The calibration rig stands on three legs, and I need the piece that joins the rear leg to its levelling foot. The leg is an aluminium tube, 73 mm outside with a 3 mm wall, leaning 11° and cut level at the bottom, so its end is an oval of 74.4 x 73 mm. That end sits 62 mm above the floor and is closed at the top of the leg. The foot has an M10 stud, 50 mm long, rising from a shoulder 27 mm above the floor, in line with the centre of the leg's end. A 5 mm lock nut goes below your piece, and the foot must adjust at least 8 mm each way. Expect 350 N upwards when somebody pushes the rig backwards. It's used indoors. We need one a year, and the leg is welded.

The piece has to weld to an aluminium tube and hold an M10 thread, so it is a plain disc turned from 6061-T6.

At 86 mm across it leaves a ledge of about 6 mm round the leg's oval end, enough for a fillet weld all the way round.

Between leg and foot there are 35 mm. The lock nut takes 5 and the adjustment 8, which leaves 22. The disc is 20 mm thick. That gives the thread two diameters of length, useful in aluminium that the weld has softened, and 350 N is a light load for it.

The thread goes right through. The stud can rise into the hollow leg as the foot is screwed in, and the same hole lets hot air out of the closed tube during welding. The edges are chamfered, 1 mm below and 0.5 mm above.

The model, in FreeCAD:

```python
"""Foot plate. Its underside lies at z = 0, which is 42 mm above the floor; the leg stands on its top."""

import FreeCAD as App
import Part
from FreeCAD import Vector

LEAD = 0.5  # chamfer of the upper outer edge
FOOT_PLATE_D = 86
FOOT_PLATE_T = 20
FOOT_THREAD = 10

FOOT_PLATE_SECTION = [
    Vector(FOOT_THREAD / 2, 0, 0),
    Vector(FOOT_PLATE_D / 2 - 1, 0, 0),
    Vector(FOOT_PLATE_D / 2, 0, 1),
    Vector(FOOT_PLATE_D / 2, 0, FOOT_PLATE_T - LEAD),
    Vector(FOOT_PLATE_D / 2 - LEAD, 0, FOOT_PLATE_T),
    Vector(FOOT_THREAD / 2, 0, FOOT_PLATE_T),
]

section = Part.Face(Part.makePolygon(FOOT_PLATE_SECTION + FOOT_PLATE_SECTION[:1]))
plate = section.revolve(Vector(0, 0, 0), Vector(0, 0, 1), 360)

result = plate
Part.show(result)
```
